A robot's hand rolls ±90 degrees on this shaft; we need 40 a year. z is measured from the wrist toward the elbow.

It runs in two bearings, 12 x 21 x 5, at z 1 to 6 and 37 to 42. A 12-tooth pinion, module 0.8, profile shift +0.4, with its axis 12.25 away, drives it at z 42.5 to 48.2; the hand must turn once for 1.5 turns of the pinion. The torque is 0.35 N m, 0.85 at the peak.

The hand has a socket of 12.04, reaching to z -17. A 3 mm pin crosses it parallel to y at x 5.52, z -9. It must both turn the hand and keep it on. The hand with its load bends the shaft with 0.5 N m.

Five finger lines run through the middle. At each end they bend over a ceramic eyelet with a shank of 6, 4 long.

A ratio of 1.5 needs 18 teeth. I cut them on the shaft itself, because a separate gear would need a key in a wall only 3 mm thick. A profile shift of -0.2 suits the pinion's and puts the root at 12.08, just above the 12 mm journal, so the hob runs out without touching the bearing seat. The 0.08 of backlash must come off one flank in a second pass at the same depth, with the shaft turned by 0.64 degrees: fed deeper for it, the hob would sink to 11.86 and mark the seat.

The journal is 12 from the hand's end up to z 42, where the toothed head bears on the upper bearing. The bore is 6.1 throughout, for the eyelets and the lines. At the lower bearing the stress is 0.5 N m / 158 mm³ = 3 MPa. The teeth bear more: the peak puts 0.85 N m / 7.2 mm = 118 N on them, and with a form factor of about 0.25 their roots see 118 / (5.4 x 0.8 x 0.25) = 109 MPa. 7075-T6 yields at about 500, so it is ample, and light at the end of an arm.

For the hand's pin I mill a notch, 4 wide and 2 deep, at z -9. Its flat floor turns the hand, and its sides keep the hand on. Only 0.95 of wall remains under it, but it ends 1 short of the eyelet's shank.

The part in build123d (millimetres):

```python
"""Wrist shaft."""

import math
from collections import namedtuple
from functools import cache
from build123d import *

ADD, CUT, KEEP = Mode.ADD, Mode.SUBTRACT, Mode.INTERSECT
Z = Vector(0, 0, 1)
FAR = 400
FOREARM = 193
Gear = namedtuple("Gear", "module teeth shift backlash")
WRIST_GEAR = Gear(0.8, 18, -0.2, 0.08)
WRIST_TOP = -151
EYELET_HOLE = 6.1
WRIST_SOCKET = 16
WRIST_NOTCH, WRIST_PIN_Z = (4, 4), -9  # a cross pin in the palm lies in this notch of the shaft (its floor's x, and its width): it keys the hand, and keeps it on
Turned = namedtuple("Turned", "outside inside", defaults=((),))
WRIST_SHAFT = Turned(((11.2, -FOREARM - WRIST_SOCKET), (12, -FOREARM - WRIST_SOCKET + 0.4), (12, WRIST_TOP), (14.5, WRIST_TOP), (14.5, WRIST_TOP + 0.6), (15.7, WRIST_TOP + 0.6), (15.7, WRIST_TOP + 6)),
                     ((EYELET_HOLE, -FOREARM - WRIST_SOCKET), (EYELET_HOLE, WRIST_TOP + 6)))


def block(xs, ys, zs, mode=ADD, r=0, about=Axis.Z):
    """A box between two values of x, y and z, its edges along one axis rounded."""
    spans = [sorted(span) for span in (xs, ys, zs)]
    box = Solid.make_box(*(b - a for a, b in spans), Plane(Vector(*(a for a, b in spans))))
    add(box.fillet(r, box.edges().filter_by(about)) if r else box, mode=mode)


def both(half):
    return -half, half


def revolved(points, mode=ADD):
    """A body turned about z from (diameter, z) points."""
    with BuildSketch(Plane.XZ) as section:
        Polygon(*[(d / 2, z) for d, z in points], align=None)
    revolve(section.sketch.faces(), Axis.Z, mode=mode)


def turned(piece):
    revolved([*piece.outside, *(piece.inside or ((0, piece.outside[0][1]), (0, piece.outside[-1][1])))[::-1]])


def polar(r, angle):
    return r * math.cos(math.radians(angle)), r * math.sin(math.radians(angle))


def tip_d(gear):
    return round(gear.module * (gear.teeth + 2 + 2 * gear.shift), 1)


def involute(gear, helix=0):
    """Teeth of 20 degrees: their root radius, and half the angle that one takes up at a radius."""
    m, n, lean = gear.module, gear.teeth, math.cos(math.radians(helix))
    pressure = math.atan(math.tan(math.radians(20)) / lean)
    pitch = m * n / lean / 2
    thick = (m * (math.pi / 2 + 2 * gear.shift * math.tan(math.radians(20))) - gear.backlash) / lean

    def half(r):
        a = math.acos(min(pitch * math.cos(pressure) / r, 1))
        return math.degrees(thick / pitch / 2 + math.tan(pressure) - pressure - math.tan(a) + a)

    return pitch + m * (gear.shift - 1.25), half


def gear_face(gear):
    """One of its teeth lies on +x."""
    (root, half), n, tip = involute(gear), gear.teeth, tip_d(gear) / 2
    radii, edges = spread(root, tip, 6), []
    for k in range(n):
        at = 360 * k / n
        edges += [Edge.make_spline([Vector(polar(r, at - half(r))) for r in radii]),
                  Edge.make_three_point_arc(polar(tip, at - half(tip)), polar(tip, at), polar(tip, at + half(tip))),
                  Edge.make_spline([Vector(polar(r, at + half(r))) for r in radii[::-1]]),
                  Edge.make_three_point_arc(polar(root, at + half(root)), polar(root, at + 180 / n), polar(root, at + 360 / n - half(root)))]
    return Face(Wire(edges))


def spread(start, end, count):
    return tuple(start + (end - start) * k / (count - 1) for k in range(count))


@cache
def make_wrist_shaft():
    """Hollow for the tendons, with its gear cut on its end. Its origin is the elbow: the wrist, the brief's z 0, lies at z -193 here."""
    with BuildPart() as shaft:
        turned(WRIST_SHAFT)
        extrude(Pos(0, 0, -FAR) * gear_face(WRIST_GEAR), amount=FAR, dir=Z, mode=KEEP)
        block((WRIST_NOTCH[0], FAR), both(FAR), [WRIST_PIN_Z - FOREARM + z for z in both(WRIST_NOTCH[1] / 2)], CUT)
    return shaft.part


result = make_wrist_shaft()
```
